Two collars limit the stroke of a robot's 20 mm vertical shaft, which makes 1,000 a year. Each strikes a urethane ring (22 mm bore, 32 mm outside) face on, with about 9 kN in a crash, and backs directly onto a 1.2 mm circlip in a 19 mm groove; from the ring's face to the circlip side of the collar there are 10 mm. The shaft's surface is hardened and grooved, so the collar must sit without play and without marking it, and everything on it has to pass a 37 mm opening. It is bare to the hall's air, above the goods.

Clamping alone cannot hold this blow. An M3 screw pulls with about 2 kN, which grips the shaft with roughly 1 kN of friction against 9 kN. The clamp therefore only takes up the play, and the circlip carries the force.

That is why the bore's edge on the circlip side has just a 0.1 mm chamfer: a larger one would press on the circlip further out from its groove, which dishes it and lowers the load it can bear. The other edges get 0.5 mm.

An outside diameter of 32 mm covers the whole urethane ring. One slit, 1 mm wide, lets the collar close round the shaft evenly instead of biting it with a screw tip. The M3 head lies in a pocket 13.3 mm from the axis and stays within 35 mm across, so it clears the opening.

Stainless 303 turns easily and needs no coating that could flake onto goods.

CAD program (CadQuery, mm):

```python
"""Collar."""

import cadquery as cq

CLEAR = {3: 3.4, 4: 4.5, 5: 5.5, 6: 6.6, 8: 9, 10: 11}  # ISO 273 medium
COUNTERBORE = {3: 6, 4: 8, 5: 10, 6: 11, 10: 18}
LEAD_IN = 0.5
QUILL_D = 20
QUILL_BORE = 14
COLLAR_D, COLLAR_H, COLLAR_SLIT = 32, 10, 1
COLLAR_SCREW = (13.3, 3.5)  # from the axis, from the slit
UP = (True, True, False)

COLLAR_FACE = cq.Plane(
    origin=(COLLAR_SCREW[0], COLLAR_SCREW[1], COLLAR_H / 2), xDir=(1, 0, 0), normal=(0, 1, 0)
)

collar = (
    cq.Workplane("XY")
    .circle(COLLAR_D / 2)
    .circle(QUILL_D / 2)
    .extrude(COLLAR_H)
    .faces("<Z")
    .edges()
    .chamfer(LEAD_IN)
    .faces(">Z")
    .edges(cq.selectors.RadiusNthSelector(-1))
    .chamfer(LEAD_IN)
    .faces(">Z")
    .edges(cq.selectors.RadiusNthSelector(0))
    .chamfer(0.1)  # the bore's edge on the circlip side is nearly square
)

slit = cq.Workplane("XY", origin=(COLLAR_D / 2, 0, 0)).box(
    COLLAR_D - QUILL_BORE, COLLAR_SLIT, COLLAR_H, centered=UP
)
head = cq.Workplane(COLLAR_FACE).circle(COUNTERBORE[3] / 2).extrude(COLLAR_D / 2)
clearance = cq.Workplane(COLLAR_FACE).circle(CLEAR[3] / 2).extrude(-COLLAR_SCREW[1])
thread = cq.Workplane(COLLAR_FACE).circle(3 / 2).extrude(-COLLAR_D / 2)

result = collar.cut(slit).cut(head).cut(clearance).cut(thread)
```
